This deck carries a pull tester's slide and fixture. Origin: machine centre, x right, y rear, mm. It drops into an opening 720 x 500 centred on (0,5), onto ledges screwed from below, M6: (−341,−215/137), (341,−40/225), (−215/−125,−226), (125/215,236).

On top:
- slide, M5 (−316/−196/−106,100/174), 4 mm pins (−301/−121,100)
- 15 mm guide rail, x −213 to −53, y −4, M4 at x −193/−133/−73
- fixture, M6 (212.5/340.5,−84/74), 4 mm pins (236.5/316.5,−84/74)
- clamp, M5 (229/257,33/61)
- gauge, M4 (−272/−100,−230/−164)
- guard, M5 (±336,−24/203)
- chain, M3 (−122.8,207/221)

Below: connector, M4 (−280,85/189); earth, M4 (−200,−197).

Lead holes: 40 mm (−165,214), (−47,163), (295,125); 21 (−319,−196); 20 (285,−15); 14 (±336,−146); 12 (−77,−187).

Pull: 200 N, 90 above. Mass: 10 kg at most.

The mass limit picks the material. A plate of 716 x 496 x 9.53 mm weighs 9.1 kg in aluminium and 26.6 kg in steel. It is also strong enough: 200 N at 90 mm is 18 N m, and across the width less the largest holes that bends it with only 18,000 / 6,600 = 2.7 MPa.

I route the outline from 6061 plate, 2 mm clear of the opening all round, then drill, ream and tap in a jig, and anodise. The film insulates, so the earth's thread and a patch 12 mm across round it on the underside are masked and stay bare.

Slide, fixture and clamp have threads in their own feet, so they get clearance holes and are screwed from below. Rail, gauge, guard and chain are screwed from above into threads tapped right through.

The rail lies in a recess 1 mm deep and 15.1 wide, which sets it parallel to the pull. Slide and fixture are located by dowels pressed into 3.97 mm reamed holes.

CAD program (FreeCAD, mm):

```python
"""Deck. Its top is z = 0. What stands on it is screwed from below, but for the rail, gauge, chain and gussets."""

import math
import FreeCAD as App
import Part
from FreeCAD import Vector

CLEARANCE = {3: 3.4, 4: 4.5, 5: 5.5, 6: 6.6}
LEAD_IN = 0.4
TIGHT = {4: 3.97, 5: 4.97}  # the hole into which an m6 dowel is pressed
WIDTH = 750
FRONT = -300
REAR = 270
SLOPE = 40
RIM = 15
SIDE = WIDTH / 2
WELL_X, WELL_FRONT, WELL_REAR = SIDE - RIM, FRONT + SLOPE + RIM, REAR - RIM
WELL_Y, WELL_DEPTH = (WELL_FRONT + WELL_REAR) / 2, WELL_REAR - WELL_FRONT
DECK, DECK_T, DECK_GAP = 118, 9.53, 2
LEDGE_SCREW_IN, SIDE_LEDGE_SCREWS, CROSS_LEDGE_SCREWS = 19, {-1: (220, -132), 1: (220, -45)}, (-215, -125)
DECK_EARTH_AT = (-200, -197)
SLIDE_X, SLIDE_Y = -357, 137
SLIDE_W = 82
SLIDE_WALL = 8
SLIDE_FEET = [(x, s * (SLIDE_W - SLIDE_WALL) / 2) for x in (41, 161, 251) for s in (-1, 1)]
SLIDE_DOWELS = [(x, -(SLIDE_W - SLIDE_WALL) / 2) for x in (56, 236)]
PULL_Y = -4
RAIL_X = -213
RAIL_L = 160
RAIL_W = 15
RAIL_SUNK = 1
RAIL_HOLES = [(20 + 60 * k, 0) for k in range(3)]
CHAIN_X = -108
CHAIN_Y = 214
CHAIN_PITCH = 25
CHAIN_H = 20
CHAIN_BEND = (0, 0, 26, 57, 88, 119, 148, 168)
CHAIN_RUN = 5
CHAIN_END_Z = 205
CHAIN_SCREWS = [(15, -7), (15, 7)]
RISER_X = 276.5
RISER_Y = -5
RISER_DEPTH = 170
RISER_T = 12
RISER_FOOT_SCREWS = (-64, 64)
RISER_DOWELS = (-40, 40)
RISER_WALL_YS = (-(RISER_DEPTH - RISER_T) / 2, (RISER_DEPTH - RISER_T) / 2)
CLAMP_X = 243
CLAMP_Y = 47
CLAMP_FEET = [(x, y) for x in (-14, 14) for y in (-14, 14)]
GAUGE_PLATE_X = -186
GAUGE_Y = -197
GAUGE_PLATE_SCREWS = [(x, y) for x in (-86, 86) for y in (-33, 33)]
GUSSET_HOLE = 24
GUSSETS = [(s, y) for s in (-1, 1) for y in (-24, 203)]
CURTAIN_Y = -146
GAUGE_HOLE, SPARE_HOLE = (-319, -196, 21), (-77, -187, 12)
CURTAIN_HOLES = [(s * 336, CURTAIN_Y, 14) for s in (-1, 1)]
GROMMET_HOLE, RISER_HOLE = 40, (285, -15, 20)
CHAIN_HOLE, MOTOR_HOLE, CLAMP_HOLE = (-165, CHAIN_Y, GROMMET_HOLE), (-47, 163, GROMMET_HOLE), (295, 125, GROMMET_HOLE)
SOCKET_AT = (-280, SLIDE_Y)
SOCKET_SCREWS = [(0, -52), (0, 52)]
DOWN = Vector(0, 0, -1)


def about(size, middle=0):
    return middle - size / 2, middle + size / 2


def on_z(z, points, dx=0, dy=0):
    return [Vector(x + dx, y + dy, z) for x, y in points]


def on_circle(d, angles):
    return [(d / 2 * math.cos(math.radians(a)), d / 2 * math.sin(math.radians(a))) for a in angles]


def block(xs, ys, zs, radius):
    """A pad or pocket between limits, with the upright edges rounded."""
    (x0, x1), (y0, y1), (z0, z1) = xs, ys, zs
    solid = Part.makeBox(x1 - x0, y1 - y0, z1 - z0, Vector(x0, y0, z0))
    return solid.makeFillet(radius, [e for e in solid.Edges if e.BoundBox.ZLength > (z1 - z0) / 2])


def drilled(d, depth, points):
    return [Part.makeCylinder(d / 2, depth, p, DOWN) for p in points]


def seat(d, depth, points):
    """A bore with a lead-in."""
    bores = []
    for p in points:
        lead_in = Part.makeCone(d / 2 + LEAD_IN, d / 2, LEAD_IN, p, DOWN)
        bores.append(lead_in.fuse(Part.makeCylinder(d / 2, depth - LEAD_IN, p + DOWN * LEAD_IN, DOWN)))
    return bores


DECK_SCREWS = [(s * (WELL_X - LEDGE_SCREW_IN), WELL_Y + s * y) for s in (-1, 1) for y in SIDE_LEDGE_SCREWS[s]]
DECK_SCREWS += [(-s * x, WELL_Y + s * (WELL_DEPTH / 2 - LEDGE_SCREW_IN)) for s in (-1, 1) for x in CROSS_LEDGE_SCREWS]
RISER_FEET = [(RISER_X + x, RISER_Y + y) for y in RISER_WALL_YS for x in RISER_FOOT_SCREWS]
RISER_PINS = [(x, y) for y in RISER_WALL_YS for x in RISER_DOWELS]
GUSSET_FEET = [(s * (WELL_X - GUSSET_HOLE), y) for s, y in GUSSETS]


def chain_pins():
    """The chain's pins (x, z) from the fixed end on."""
    crest = DECK + CHAIN_H / 2 + sum(CHAIN_PITCH * math.sin(math.radians(a)) for a in CHAIN_BEND)
    headings = [*CHAIN_BEND, *[180 + math.degrees(math.asin((crest - CHAIN_END_Z) / (CHAIN_RUN * CHAIN_PITCH)))] * CHAIN_RUN]
    pins = [(CHAIN_X, DECK + CHAIN_H / 2)]
    for dx, dz in on_circle(2 * CHAIN_PITCH, headings):
        pins.append((pins[-1][0] + dx, pins[-1][1] + dz))
    return pins


CHAIN_PINS = chain_pins()
BRACKET_X = round(CHAIN_PINS[-1][0] - CHAIN_SCREWS[0][0])
CHAIN_PINS = [(x + BRACKET_X + CHAIN_SCREWS[0][0] - CHAIN_PINS[-1][0], z) for x, z in CHAIN_PINS]

deck = block(about(2 * (WELL_X - DECK_GAP)), about(WELL_DEPTH - 2 * DECK_GAP, WELL_Y), (-DECK_T, 0), 3)
deck = deck.cut(block((RAIL_X - 6, RAIL_X + RAIL_L + 6), about(RAIL_W + 0.1, PULL_Y), (-RAIL_SUNK, 0), 5))

holes = []
for x, y, d in (GAUGE_HOLE, SPARE_HOLE, *CURTAIN_HOLES):
    holes += seat(d, DECK_T, [Vector(x, y, 0)])
for x, y, d in (CHAIN_HOLE, MOTOR_HOLE, CLAMP_HOLE, RISER_HOLE):  # for grommets
    holes += drilled(d, DECK_T, [Vector(x, y, 0)])
holes += drilled(CLEARANCE[5], DECK_T, on_z(0, SLIDE_FEET, SLIDE_X, SLIDE_Y) + on_z(0, CLAMP_FEET, CLAMP_X, CLAMP_Y))
holes += drilled(CLEARANCE[6], DECK_T, on_z(0, RISER_FEET))
holes += seat(TIGHT[4], DECK_T, on_z(0, SLIDE_DOWELS, SLIDE_X, SLIDE_Y) + on_z(0, RISER_PINS, RISER_X, RISER_Y))
# Threads, tapped through
holes += drilled(6, DECK_T, on_z(0, DECK_SCREWS))
holes += drilled(5, DECK_T, on_z(0, GUSSET_FEET))
holes += drilled(4, DECK_T, on_z(0, SOCKET_SCREWS, *SOCKET_AT))
holes += drilled(4, DECK_T, on_z(0, RAIL_HOLES, RAIL_X, PULL_Y) + on_z(0, GAUGE_PLATE_SCREWS, GAUGE_PLATE_X, GAUGE_Y) + on_z(0, [DECK_EARTH_AT]))
holes += drilled(3, DECK_T, [Vector(CHAIN_PINS[0][0] - x, CHAIN_Y + y, 0) for x, y in CHAIN_SCREWS])

result = deck.cut(holes)
Part.show(result)
```
